- Covers the hatch through which fitters reach a motor and belt in a robot's elbow.
- Hatch: 68 mm wide and 103 mm high, in a flat machined face. Datum: its lower edge and its vertical middle line.
- Threads: six M4, at 40 mm to either side of the middle line, and at 2 mm below, 52 mm above and 105 mm above the lower edge.
- Screws: shoulders 5.5 mm across and 3 mm long, which stand on the elbow's face.
- Seal: foam 1.5 mm thick when free, to be held at 1 mm.
- It rides on the moving arm, so its weight loads the joints. It is in full view.
- Coolant splash, 0 to 40 °C. 600 a year.

The screws' 3 mm shoulders have to span foam and cover together. With the foam held at 1 mm, the cover must be 2 mm thick.

It moves with the arm, so I choose aluminium 5052, which resists coolant and weighs about 60 g here; steel would weigh nearly three times as much. Paint suits a face in full view.

The outline is 92 × 121 mm with 6 mm corner radii. It overlaps the hatch by 12 mm at the sides and 9 mm at top and bottom, so the foam has a band to seal on. The six 6 mm holes give the shoulders 0.25 mm all round for the scatter of the threads, and leave at least 3 mm of metal to the edge.

The part is flat, so laser cutting and deburring finish it before painting, without tooling.

The model, in FreeCAD:

```python
"""Elbow rear cover.

It lies flat, with the side toward the foam on z = 0. x = 0 is the hatch's middle line, and y runs up the hatch, whose lower edge is at y = 68.
"""

import FreeCAD as App
import Part
from FreeCAD import Vector

SHEET = 2
SHOULDER_HOLE = 6
ELBOW_HATCH = [(-46, 59, 6), (46, 59, 6), (46, 180, 6), (-46, 180, 6)]

HATCH_HOLES = [(y, z) for y in (-40, 40) for z in (66, 120, 173)]
corners = [Vector(x, y, 0) for x, y, r in ELBOW_HATCH]
face = Part.Face(Part.makePolygon(corners + corners[:1]))
thick = SHEET
holes = HATCH_HOLES
d = SHOULDER_HOLE

part = face.extrude(Vector(0, 0, thick))
upright = [e for e in part.Edges if e.BoundBox.ZLength > thick / 2]
part = part.makeFillet(ELBOW_HATCH[0][2], upright)
part = part.cut([Part.makeCylinder(d / 2, thick + 2, Vector(x, y, -1)) for x, y in holes])

result = part
Part.show(result)
```
